This part carries a servo motor on its machine. Datum: the mounting face, z rearward.

- Machine: 80 mm square face, 70 h7 pilot 3 high, four M6 cap screws (10 mm heads) on a 90 circle at 45°.
- Front bearing, 25 × 47 × 12, from z = 0. A flat steel ring, 67 outside, with three M3 screws on a 58 circle, must clamp its outer ring.
- A 27 mm snap ring turns just ahead of the bearing.
- Frame from z = 15: bore 74, round body 79.8 across with 52 mm wide arms, four M4 tie screws on an 84 circle at 30°, and a 4 mm pin at 240° standing out 6.
- Potted winding: 69.7 across from z = 16.5, filling the frame's bore from 19.5.

Loads: 523 N radial and 236 N forward at the bearing, 8.36 N m torque. The frame joint must keep out water jets. 20,000 a year.

The part joins a precise bearing seat, a pilot and a frame register in a shape full of pockets. At 20,000 a year that suits a die casting in A380, with 0.5 mm of stock on the faces that are turned.

The bearing seat is 11.85 deep, 0.15 less than the bearing, so the steel ring clamps the bearing and not the casting. A ledge 3 mm wide takes the forward thrust. The lip's 32 mm bore clears the snap ring by 2.5 mm all round.

The rear spigot is 73.96 across and 4 long, with an O-ring groove. Its 70.5 bore clears the potting by 0.4 mm and leaves 1 mm of metal under the groove. Behind the 8 mm plate the neck follows the frame's outline, so the M6 heads pass, by 0.1 mm.

Pockets down to z = 3, between ribs 2.5 thick, take out the heavy metal round the bearing boss. The tie screws' holes are cored, then drilled out and tapped through.

The model, in CadQuery:

```python
"""Flange."""

from math import cos, radians, sin, tan
import cadquery as cq

SIDE, ARM, ARM_R, ROOT_R = 80, 52, 2.5, 4  # a cross on a circle, which clears the heads of the mounting screws
NECK_END = 15
SCREW_PCD, TIE_ANGLE, COVER_ANGLE = 84, 30, 60
DRAFT, CAST_DRAFT, CORE_DRAFT, STOCK = 0.6, 1, 2, 0.5
LEAD_IN = 0.5
FIT = 0.04
M3_CORE = 2.5
M3_THREAD = 7.5
M3_DRILLED = 9.5
CORE_D = 5
PIN_CORE_D = 2.9
CAST_R = 0.6
GLAND_W = 1.5
GLAND_DEPTH = 0.75
SPIGOT_L = 4
DOWEL_D = 4
DOWEL_IN = 6
DOWEL_CORE_D = 3.4
FLANGE_T, FLANGE_R, PILOT_D, PILOT_H, MOUNT_PCD, MOUNT_D, LIP_D = 8, 6, 70, 3, 90, 7, 32
EDGE_BREAK = 0.3  # round the mounting face and at the mouths of its holes
FLANGE_ROOM_D, FLANGE_FLOOR, FRONT_BOSS_D, RELIEF_D, RELIEF = 70, 3, 53, 41, 0.5
FLANGE_BORE_D, FLANGE_BORE_L = 70.5, 3.5  # the spigot is bored, so that it clears the potted end of the winding all round
BEARING_NIP = 0.15  # the seat is this much shallower than the bearing, so that the retainer clamps even the narrowest ring
RETAINER_D = 67
RETAINER_PCD = 58
LUG_D = 7
RIB_T = 2.5
FRONT_BEARING = (25, 32, 47, 12)
SHOULDER_D = 74
FRONT_SEAT_L = FRONT_BEARING[3] - BEARING_NIP


def polar(radius, angle):
    return radius * cos(radians(angle)), radius * sin(radians(angle))


def circle_of(pcd, count, start):
    return [polar(pcd / 2, start + k * 360 / count) for k in range(count)]


def lean(height, angle):
    return height * tan(radians(angle))


MOUNT_HOLES = circle_of(MOUNT_PCD, 4, 45)
TIE_HOLES = circle_of(SCREW_PCD, 4, TIE_ANGLE)
COVER_HOLES = circle_of(SCREW_PCD, 4, COVER_ANGLE)
RETAINER_HOLES = circle_of(RETAINER_PCD, 3, 90)
DOWEL_AT = COVER_HOLES[2]


def turned(*points):
    """A round piece from half of its section, as (radius, z)."""
    return cq.Workplane("XZ").polyline(points).close().revolve(360, (0, 0, 0), (0, 1, 0))


def outline(inset=0):
    """The body's cross-section."""
    side, arm = SIDE - 2 * inset, ARM - 2 * inset
    return (
        cq.Sketch()
        .rect(side, arm)
        .rect(arm, side)
        .circle(side / 2 - 0.1)
        .clean()
        .vertices()
        .filter(lambda v: max(abs(v.X), abs(v.Y)) < side / 2 - 1)
        .fillet(ROOT_R + inset)
        .reset()
        .vertices()
        .filter(lambda v: max(abs(v.X), abs(v.Y)) > side / 2 - 0.01)
        .fillet(ARM_R - inset)
        .reset()
    )


def drafted(z, length, angle):
    """A length of body that narrows toward the rear."""
    end = outline(lean(length, angle)).moved(cq.Location(cq.Vector(0, 0, length)))
    return cq.Workplane("XY", origin=(0, 0, z)).placeSketch(outline(), end).loft(ruled=True)


def pockets(z, outer, boss, ribs, lug_pcd, lugs, lug_l):
    """Pockets round a bearing's boss, between its ribs and lugs at these angles."""

    def around(radius, angles):
        return [cq.Location(cq.Vector(*polar(radius, a), 0), cq.Vector(0, 0, 1), a) for a in angles]

    sketch = (
        cq.Sketch()
        .circle(outer / 2)
        .circle(boss / 2, mode="s")
        .push(around(outer / 2, ribs))
        .rect(outer, RIB_T, mode="s")
        .reset()
        .push(around(lug_pcd / 2, lugs))
        .slot(lug_l - LUG_D, LUG_D, mode="s")
        .reset()
        .clean()
        .vertices()
        .fillet(1.4)
        .reset()
    )
    return cq.Workplane("XY", origin=(0, 0, z)).placeSketch(sketch)


def discs(z, places, diameter):
    return cq.Workplane("XY", origin=(0, 0, z)).pushPoints(places).circle(diameter / 2)


def pad(z, width, length, radius):
    sketch = cq.Sketch().rect(width, length).vertices().fillet(radius).reset()
    return cq.Workplane("XY", origin=(0, 0, z)).placeSketch(sketch)


def tapped(d, core, thread, depth):
    """A blind tapped hole that goes down from z = 0."""
    return turned((0, 0), (d / 2, 0), (d / 2, -thread), (core / 2, -thread), (core / 2, -depth), (0, -depth - lean(core / 2, 20)))


def drilled(d, depth):
    """A blind hole that goes down from z = 0."""
    return turned((0, 0), (d / 2, 0), (d / 2, -depth), (0, -depth - lean(d / 2, 20)))


def rims(part, *places):
    """The circular edges about the axis at these (radius, z)."""
    circles = [e for e in part.edges("%CIRCLE").vals() if abs(e.Center().x) + abs(e.Center().y) < 0.01]
    return [e for r, z in places for e in circles if abs(e.radius() - r) < 0.3 and abs(e.Center().z - z) < 0.01]


def spigot(d, z):
    """The outside of a spigot with its O-ring groove, from its tip to its root at z."""
    r, tip, gland = (d - FIT) / 2, z + SPIGOT_L, z + (SPIGOT_L - GLAND_W) / 2
    floor = d / 2 - GLAND_DEPTH
    return [(r - LEAD_IN, tip), (r, tip - LEAD_IN), (r, gland + GLAND_W), (floor, gland + GLAND_W), (floor, gland), (r, gland), (r, z)]


def flange_casting():
    seat_r, seat_l = FRONT_BEARING[2] / 2 - STOCK, FRONT_SEAT_L
    top, boss_top = NECK_END + SPIGOT_L, seat_l + STOCK
    room_r = FLANGE_ROOM_D / 2 - lean(top - boss_top, CORE_DRAFT)
    casting = (
        pad(FLANGE_T, SIDE, SIDE, FLANGE_R).extrude(-FLANGE_T - STOCK, taper=CAST_DRAFT)
        .union(drafted(FLANGE_T, NECK_END - FLANGE_T + STOCK, CAST_DRAFT))
        .union(discs(-STOCK, [(0, 0)], PILOT_D + 2 * STOCK).extrude(STOCK - PILOT_H, taper=CORE_DRAFT))
        .union(discs(NECK_END + STOCK, [(0, 0)], SHOULDER_D + 2 * STOCK).extrude(SPIGOT_L - STOCK, taper=CORE_DRAFT))
    )
    # Cored for the winding's end, the bearing and the shaft
    casting = casting.cut(turned((0, top), (FLANGE_ROOM_D / 2, top), (room_r, boss_top), (seat_r + 0.2, boss_top), (seat_r - 0.2, STOCK),
                                 (LIP_D / 2 - STOCK - 0.2, STOCK), (LIP_D / 2 - STOCK, -PILOT_H), (0, -PILOT_H)))
    casting = casting.cut(
        pockets(boss_top, 2 * room_r - 1, FRONT_BOSS_D, range(30, 360, 60), RETAINER_PCD, range(90, 360, 120), 3 * LUG_D)
        .extrude(FLANGE_FLOOR - boss_top, taper=CORE_DRAFT)
    )
    casting = casting.edges().filter(lambda e: abs(e.Center().z - FLANGE_FLOOR) < 0.01).fillet(0.8)
    casting = casting.newObject(rims(casting, (PILOT_D / 2 + STOCK, -STOCK), (seat_r, STOCK))).fillet(CAST_R)
    return (
        casting
        .cut(discs(FLANGE_T, MOUNT_HOLES, MOUNT_D - STOCK).extrude(-FLANGE_T - STOCK, taper=CORE_DRAFT))
        .cut(discs(NECK_END + STOCK, TIE_HOLES, PIN_CORE_D).extrude(-NECK_END - 2 * STOCK, taper=DRAFT))
        .cut(discs(NECK_END + STOCK, [p for p in COVER_HOLES if p != DOWEL_AT], CORE_D - 1).extrude(FLANGE_FLOOR - NECK_END - STOCK, taper=CORE_DRAFT))
        .cut(discs(NECK_END + STOCK, [DOWEL_AT], DOWEL_CORE_D).extrude(-3 * DOWEL_CORE_D, taper=CORE_DRAFT))
    )


def flange_bore():
    """The inside of the spigot as (radius, z), from its tip down to the face for the retainer."""
    bore_r, boss_r, top = FLANGE_BORE_D / 2, RETAINER_D / 2 + 1, NECK_END + SPIGOT_L
    end = top - FLANGE_BORE_L
    return [(bore_r, top), (bore_r, end), (boss_r, end - (bore_r - boss_r)), (boss_r, FRONT_SEAT_L)]


seat_r, seat_l, far = FRONT_BEARING[2] / 2, FRONT_SEAT_L, SIDE
pilot_r, top = PILOT_D / 2 - 0.01, NECK_END + SPIGOT_L
flange = (
    flange_casting()
    .cut(turned((pilot_r - 0.3, -PILOT_H), (pilot_r, 0.3 - PILOT_H), (pilot_r, 0), (far, 0), (far, -PILOT_H)))
    .cut(turned(*spigot(SHOULDER_D, NECK_END), (far, NECK_END), (far, top)))
    .cut(turned((0, top), *flange_bore(), (seat_r + LEAD_IN, seat_l), (seat_r, seat_l - LEAD_IN), (seat_r, 0),
                (RELIEF_D / 2, 0), (RELIEF_D / 2, -RELIEF), (LIP_D / 2, -RELIEF), (LIP_D / 2, LEAD_IN - PILOT_H), (LIP_D / 2 + LEAD_IN, -PILOT_H),
                (0, -PILOT_H)))
    .cut(discs(0, MOUNT_HOLES, MOUNT_D).extrude(FLANGE_T))
    .cut(discs(0, TIE_HOLES, 4).extrude(NECK_END))
)
face = max((f for f in flange.faces("|Z").vals() if abs(f.Center().z) < 0.01), key=lambda f: f.Area())
# All the edges of the mounting face but the pilot's, which is centred on the axis
flange = flange.newObject([e for e in face.Edges() if e.Center().Length > 1]).chamfer(EDGE_BREAK)
flange = (
    flange.edges("%CIRCLE")
    .filter(lambda e: abs(e.Center().z - FLANGE_T) < 0.01 and abs(e.radius() - MOUNT_D / 2) < 0.01)
    .chamfer(EDGE_BREAK)
)
for x, y in RETAINER_HOLES:
    flange = flange.cut(tapped(3, M3_CORE, M3_THREAD, M3_DRILLED).translate((x, y, seat_l)))
flange = flange.cut(drilled(DOWEL_D, DOWEL_IN + 0.5).translate((*DOWEL_AT, NECK_END)))

result = flange
```
